The satellite receiver of a drone carries a compass and needs a clear sky, so it stands on a post behind the batteries. Design the post.

It stands between two identical feet, one on the roof and one, upside down, under the receiver. Each foot has a flange 3 mm thick and above it a socket of 8.2 mm bore, 12 mm deep. The batteries' tops are 79 mm above the roof, and the receiver's underside should be at least 30 mm higher still. The receiver weighs 33 g. Its cable, 3.2 mm thick, must run down inside, out of the way of hands and branches.

Hard landings give 3 g in any direction. It lives outdoors, among farm chemicals. One per aircraft, 100 a year.

An 8.2 mm socket and a 3.2 mm cable point to stock tube of 8 × 1 mm: 0.1 mm all round for adhesive, and a 6 mm bore for the cable. I take 6061 and saw it square. It needs no holes, because the feet carry all the screws.

The length is 112 mm. With the two 3 mm flanges the receiver's underside stands 118 mm above the roof, 39 mm over the batteries.

Strength isn't a question. At 3 g the receiver pulls sideways with 1 N, which over 120 mm gives 0.12 N m and about 3.5 MPa in the tube. The socket and the cable set the section, not the load.

CAD program (FreeCAD, mm):

```python
"""Mast. z = 0 is its lower end, on the lower foot's flange, 3 mm above the roof."""

import FreeCAD as App
import Part
from FreeCAD import Vector

MAST_L = 112
ROD_D = 8


def tube(d, wall, length):
    """Along z."""
    outer = Part.makeCylinder(d / 2, length)
    inner = Part.makeCylinder(d / 2 - wall, length)
    return outer.cut(inner)


MAST = (ROD_D, 1, MAST_L)

result = tube(*MAST)
Part.show(result)
```
